The upright of a C-shaped lifting frame, which hangs from an arm at the top and carries a load at the foot. Heights are from its lower end; "front" is the arm's side.

- Front: a 40 mm square steel arm is welded on, centred at 237 mm; a 30 mm square steel foot tube, centred at 16 mm.
- Rear: a handle's strap, 30 mm wide, with M6 screws at 7 and 241 mm.
- Front, between arm and foot: a valve plate with M4 screws at 56 and 186 mm.
- One side: a hose clip's M4 screw at 206 mm, 10 mm behind the centre line.
- The upper end must stay below the arm's top, at 257 mm.
- Worst bending at the arm's underside: 170 Nm front to back, with 42 Nm sideways.
- Oil mist, knocks against racks. 40 a year.

The leg has to be welded at two heights and take screws on three faces, so square tube suits it better than a plate or a round tube. I saw 250 mm of 40 x 40 x 4 mm S235 tube. It matches the arm's width, so the weld runs from wall to wall.

Its section modulus is about 5,800 mm³, so the two moments give 29 and 7 MPa. A thinner tube would carry that too, but the 4 mm wall also takes M4 threads directly, with more than five turns, for the valve plate and the clip.

The handle is pulled harder, so its M6 screws get 6.6 mm holes with room for nuts welded inside. Both holes lie within 9 mm of an open end, where the nuts can be placed before the ends are closed. The top stays 7 mm under the arm's upper face, which leaves room for a cap and its weld.

The part in CadQuery (millimetres):

```python
"""Leg."""

import cadquery as cq

CLEAR = {3: 3.4, 4: 4.5, 5: 5.5, 6: 6.6, 8: 9, 12: 12.2, 16: 16.3, 20: 20.5, 22: 22.3}  # 22.3: the IEC 60947-5-1 panel hole

FRAME, FRAME_WALL, FRAME_R, CAP_T = 40, 4, 6, 3
ARM_TOP = -47
LEG_BOTTOM = -304
LEG_L = ARM_TOP - FRAME_WALL - CAP_T - LEG_BOTTOM
STRAP_Z = -180
STRAP_SCREWS = (-117, 117)
COVER_Z = -178
BACK_SCREWS = (-70, 60)
CLIP_Z = -98
LEG_STRAP_HOLES = [(0, STRAP_Z + z - LEG_BOTTOM) for z in STRAP_SCREWS]
LEG_BACK_HOLES = [(0, COVER_Z + z - LEG_BOTTOM) for z in BACK_SCREWS]
LEG_CLIP_HOLE = (10, CLIP_Z - LEG_BOTTOM)


def box_section(w, h, wall, r, length):
    """A length of rounded box section, standing on the XY plane."""
    outside = cq.Workplane("XY").rect(w, h).extrude(length).edges("|Z").fillet(r)
    inside = cq.Workplane("XY").rect(w - 2 * wall, h - 2 * wall).extrude(length).edges("|Z").fillet(r - wall)
    return outside.cut(inside)


leg = (
    box_section(FRAME, FRAME, FRAME_WALL, FRAME_R, LEG_L)
    .copyWorkplane(cq.Workplane("YZ", origin=(FRAME / 2, 0, 0)))
    .pushPoints(LEG_STRAP_HOLES)
    .circle(CLEAR[6] / 2)
    .cutBlind(-FRAME_WALL)
    .copyWorkplane(cq.Workplane("YZ", origin=(-FRAME / 2, 0, 0)))
    .pushPoints(LEG_BACK_HOLES)
    .circle(4 / 2)
    .cutBlind(FRAME_WALL)
    .copyWorkplane(cq.Workplane("XZ", origin=(0, -FRAME / 2, 0)))
    .pushPoints([LEG_CLIP_HOLE])
    .circle(4 / 2)
    .cutBlind(-FRAME_WALL)
)

result = leg
```
